This part turns a radio-controlled car's steering horn with up to 44 mN m, 70 degrees each way. Heights count from the top of the gear below it: a glass-filled nylon pinion (8 teeth, module 0.3, 25 degrees, shift +0.15) drives it up to z 3.05 from an axis 4.2 mm away; a cover holds it down at 3.1 and guides it in a 4.04 mm bore up to 3.85; and a 1 mm sensor shaft enters from below to z 2.45, with a flat 0.3 mm off centre from z 1.15 that faces away from the pinion at mid-travel, and must follow without play. On the side away from the pinion stands a fixed stop, 16 degrees wide, with its inner face at radius 2.8 mm, in a room of 3.4 mm radius. The horn has a 3.9 mm, 28-tooth spline and a 1.4 mm thread-forming screw, and ends at z 6.75; 200,000 servos are made a year, and run in grease.

A centre distance of 4.2 mm at module 0.3 makes 28 teeth in all, so this wheel has 20. They carry 44 / 3 = 14.7 N, which is why the face takes the full 3 mm. Acetal runs well on the nylon pinion. I estimate 55 MPa at the roots, against a yield near 65, so there is little to spare.

Wheel, 4 mm journal and spline are one injection moulding. Only part of the rim ever meshes. The rest is cut back to radius 2.6 over 156 degrees, which clears the stop and leaves 70 degrees each way. The last teeth are filled out to blocks that meet it.

The sensor's seat is 1.01 mm across and 0.02 mm tight over the flat only, so it turns the shaft without play and can still slide on. It ends 0.25 mm above the shaft's tip. The horn screw's hole is 1.2 mm wide and 3.5 deep, and leaves 0.55 mm of material above the seat.

The model, in CadQuery:

```python
"""Output gear. Here z = 0 is its underside, 0.05 above the top of the gear below, and the pinion lies toward +y."""

import math
import cadquery as cq

UPPER_SEAM = 12.8
TOWER_TOP = 20.3
EDGE_R = 0.15
LEAD_IN = 0.15  # at the mouths of seats and pockets
OUTPUT_WHEEL = (20, 0.3, -0.23, 25, 6.43, 5.21)
FACE_2 = 0.6
FACE_3 = 1.1
FACE_4 = 1.4
OUTPUT_FACE = 3
WHEEL_GAP = 0.1
POCKET_PLAY = 0.01
BORE_LEAD_IN = 0.05
GATE_GAP = 0.2
LEVEL_1 = UPPER_SEAM + WHEEL_GAP  # undersides of the stacked gears, from the servo's bottom; this gear's is LEVEL_4
LEVEL_2 = LEVEL_1 + FACE_2 + GATE_GAP
LEVEL_3 = LEVEL_2 + FACE_3 + GATE_GAP
LEVEL_4 = LEVEL_3 + FACE_4 + WHEEL_GAP
SPLINE_D, SPLINE_ROOT_D, SPLINE_TEETH, SPLINE_TOP = 3.9, 3.65, 28, 23.2
HORN_HOLE = 1.2
HORN_HOLE_DEPTH, JOURNAL_D = 3.5, 4
TRAVEL = 70  # degrees each way to the stops
KEY_GRIP, SEAT_ROOM = 0.025, 0.25  # on the flat of the potentiometer's shaft, and over its tip and its step
STOP_HALF_ANGLE = 8
POT_SHAFT_D = 1
POT_SHAFT_FLAT = 0.3
POT_FLAT_FROM = 17.6
POT_SHAFT_TOP = 18.9


def point(r, angle):
    """The point at that radius and angle in degrees."""
    return r * math.cos(math.radians(angle)), r * math.sin(math.radians(angle))


def gear_outline(teeth, module, shift, pressure_angle, tip_d, root_d):
    """Involute teeth with fully rounded roots on the half toward +y, between two blocks; the rest is cut back to the root circle."""
    alpha = math.radians(pressure_angle)
    pitch_r = teeth * module / 2
    base_r = pitch_r * math.cos(alpha)
    tip_r, root_r = tip_d / 2, root_d / 2
    foot_r = max(base_r, root_r + 0.45 * module)
    thickness = module * (math.pi / 2 + 2 * shift * math.tan(alpha))

    def half_angle(r):
        roll = math.acos(min(base_r / r, 1))
        return math.degrees(thickness / (2 * pitch_r) + math.tan(alpha) - alpha - math.tan(roll) + roll)

    radii = [foot_r + (tip_r - foot_r) * (k / 4) ** 1.5 for k in range(5)]
    step = 360 / teeth
    block = 90 - TRAVEL - STOP_HALF_ANGLE  # how far the blocks reach below the x axis, in degrees

    outline = (
        cq.Workplane("XY")
        .moveTo(*point(root_r, -block))
        .lineTo(*point(tip_r, -block))
        .threePointArc(point(tip_r, 0), point(tip_r, half_angle(tip_r)))
    )
    for k in range(teeth // 2):
        here, following = k * step, (k + 1) * step
        falling = [point(r, here + half_angle(r)) for r in reversed(radii)]
        rising = [point(r, following - half_angle(r)) for r in radii]
        outline = (
            outline.spline(falling[1:], includeCurrent=True)
            .threePointArc(point(root_r, here + step / 2), rising[0])
            .spline(rising[1:], includeCurrent=True)
        )
        if k < teeth // 2 - 1:
            outline = outline.threePointArc(point(tip_r, following), point(tip_r, following + half_angle(tip_r)))
    return (
        outline.threePointArc(point(tip_r, 180), point(tip_r, 180 + block))
        .lineTo(*point(root_r, 180 + block))
        .threePointArc((0, -root_r), point(root_r, -block))
        .close()
    )


def led_in_hole(diameter, depth, lead_in=LEAD_IN):
    """The room of a hole that runs up from z = 0, with a chamfer at its mouth."""
    r = diameter / 2
    return (
        cq.Workplane("XZ")
        .polyline([(0, 0), (r + lead_in, 0), (r, lead_in), (r, depth), (0, depth)])
        .close()
        .revolve(360, (0, 0, 0), (0, 1, 0))
    )


def spline_outline(z):
    """Fine teeth with round crests and roots."""
    quarter, mean = 90 / SPLINE_TEETH, (SPLINE_D + SPLINE_ROOT_D) / 2
    outline = cq.Workplane("XY", origin=(0, 0, z)).moveTo(mean / 2, 0)
    for k in range(SPLINE_TEETH):
        start = 4 * k * quarter
        outline = outline.threePointArc(
            point(SPLINE_D / 2, start + quarter), point(mean / 2, start + 2 * quarter)
        ).threePointArc(point(SPLINE_ROOT_D / 2, start + 3 * quarter), point(mean / 2, start + 4 * quarter))
    return outline.close()


journal_top, top = TOWER_TOP - LEVEL_4, SPLINE_TOP - LEVEL_4
root_r = OUTPUT_WHEEL[-1] / 2

# Teeth on the half that meshes; the two last are filled out to blocks, and the stop rib stands between them
gear = (
    gear_outline(*OUTPUT_WHEEL)
    .extrude(OUTPUT_FACE)
    .edges("|Z")
    .filter(lambda e: abs(math.hypot(e.Center().x, e.Center().y) - root_r) < 1e-3)
    .fillet(EDGE_R)
)
gear = gear.union(cq.Workplane("XY").circle(JOURNAL_D / 2).extrude(journal_top))

# Spline, with a chamfered tip
gear = gear.union(spline_outline(journal_top).extrude(top - journal_top))
tip_chamfer = (
    cq.Workplane("XZ")
    .polyline([(SPLINE_ROOT_D / 2 - LEAD_IN, top), (JOURNAL_D / 2, top - 1.5 * LEAD_IN), (JOURNAL_D / 2, top)])
    .close()
    .revolve(360, (0, 0, 0), (0, 1, 0))
)
horn_hole = led_in_hole(HORN_HOLE, HORN_HOLE_DEPTH, 0.1).rotate((0, 0, 0), (1, 0, 0), 180).translate((0, 0, top))
gear = gear.cut(tip_chamfer).cut(horn_hole)

# Sliding seat of the potentiometer's shaft. Only the flat is tight, so it turns the wiper without play and slides under a firm push.
# It never bottoms: a push on the spline goes on into the gear below, and a pull into the cover.
seat_d = POT_SHAFT_D + POCKET_PLAY
seat_step, seat_top = POT_FLAT_FROM + SEAT_ROOM - LEVEL_4, POT_SHAFT_TOP + SEAT_ROOM - LEVEL_4
key = (
    cq.Workplane("XY")
    .box(2 * seat_d, seat_d, seat_top, centered=(True, False, False))
    .translate((0, -(POT_SHAFT_FLAT - KEY_GRIP) - seat_d, seat_step))
)
gear = gear.cut(led_in_hole(seat_d, seat_top, BORE_LEAD_IN).cut(key))

result = gear
```
